This part holds a small motor's stator and its front bearing, and plugs into a gearbox. Measure z from the open back end, on the motor's axis.

The stator is 40 mm across and lies from z = 8.5 to 24.5; its front winding reaches 28.1. The front bearing, 13 mm outside and 5 mm wide, lies from 29.5 to 34.5, and a washer in the gearbox closes it off there. The gearbox has a 43 mm bore from z = 28.5 to 34.5, with radial 2.7 mm holes at z = 32, at 90°, 215° and 325°. An end shield, 40.6 mm across and 4 mm thick, closes the back; its rim has four M2 threads at z = 2, at 45° and every 90° on.

The motor's reaction is 0.37 N m at most. Roughly 4 W of heat must get out. Stay within 46 mm diameter. Two per product, so 4,000 a year.

Concentricity matters most here: rotor and stator share a narrow air gap, and the bearing that centres the rotor sits in this part. I turn the part from 6061, with spigot, stator seat, shield seat and bearing seat all cut in one chucking. Aluminium also takes the stator's heat outward.

The outside is 42.96 mm, a sliding fit in the gearbox. The stator is bonded into a 40.05 mm bore against a shoulder of 38.6 mm, which leaves a wall of about 1.5 mm.

The front wall is 5 mm thick, as wide as the bearing. Three M2.5 threads enter it radially at z = 32, with 1.25 mm of metal on either side. They carry only 0.37/(3 × 0.0215) = 6 N each, so small screws do, and the gearbox's uneven spacing fixes the motor's angle. Four 2.2 mm holes near the back take the shield's screws.

CAD program (CadQuery, mm):

```python
"""Motor housing."""

import cadquery as cq

PITCH = {2: 0.4, 2.5: 0.45, 3: 0.5, 5: 0.8}
CLEARANCE = {2: 2.2, 2.2: 2.4, 2.5: 2.9, 3: 3.4, 5: 5.5}
LEAD_IN = 0.3
STATOR_D = 40
STACK = 16
ROTOR_BEARING = (6, 13, 5)
MOTOR_D, MOTOR_SCREW_Z, MOTOR_SCREW_ANGLES = 43, 32, (90, 215, 325)  # spaced unevenly, so that the motor goes in at one angle only
SHIELD_D = 40.6
SHIELD_T = 4
SHIELD_SCREWS = 4
STACK_Z = 8.5
FRONT_BEARING_Z = 29.5
WASHER_Z = FRONT_BEARING_Z + ROTOR_BEARING[2]
MOTOR_TAP = (2.5, 5.3, 6.8)
STATOR_SEAT = STACK_Z + STACK
MOTOR_SPIGOT = MOTOR_D - 0.04


def lead_in(d, z, across, along, size=LEAD_IN):
    """The two corners of a chamfer at (d, z): first on the end face, then on the diameter."""
    return [(d + 2 * across * size, z), (d, z + along * size)]


MOTOR_HOUSING = [(MOTOR_SPIGOT, 0), *lead_in(MOTOR_SPIGOT, WASHER_Z, -1, -1)[::-1], (ROTOR_BEARING[1], WASHER_Z), *lead_in(ROTOR_BEARING[1], FRONT_BEARING_Z, 1, 1)[::-1],
                 (STATOR_D - 1.4, FRONT_BEARING_Z), (STATOR_D - 1.4, STATOR_SEAT), (STATOR_D + 0.05, STATOR_SEAT), (STATOR_D + 0.05, SHIELD_T),
                 (SHIELD_D, SHIELD_T), *lead_in(SHIELD_D, 0, 1, 1)[::-1]]


def tapped(size, x, z):
    """A blind tapped hole, going in along -x from (x, 0, z)."""
    d, thread, depth = size
    core = d - PITCH[d]
    return (
        cq.Workplane("XZ", origin=(x, 0, z))
        .polyline([(1, 0), (1, d / 2), (-thread, d / 2), (-thread, core / 2), (-depth, core / 2), (-depth - 0.3 * core, 0)])
        .close()
        .revolve(360, (0, 0, 0), (1, 0, 0))
    )


housing = (
    cq.Workplane("XZ")
    .polyline([(d / 2, z) for d, z in MOTOR_HOUSING])
    .close()
    .revolve(360, (0, 0, 0), (0, 1, 0))
)

shield_hole = cq.Workplane("YZ", origin=(0, 0, SHIELD_T / 2)).circle(CLEARANCE[2] / 2).extrude(MOTOR_D)
for k in range(SHIELD_SCREWS):
    housing = housing.cut(shield_hole.rotate((0, 0, 0), (0, 0, 1), 45 + k * 360 / SHIELD_SCREWS))

motor_hole = tapped(MOTOR_TAP, MOTOR_SPIGOT / 2, MOTOR_SCREW_Z)
for angle in MOTOR_SCREW_ANGLES:
    housing = housing.cut(motor_hole.rotate((0, 0, 0), (0, 0, 1), angle))

result = housing
```
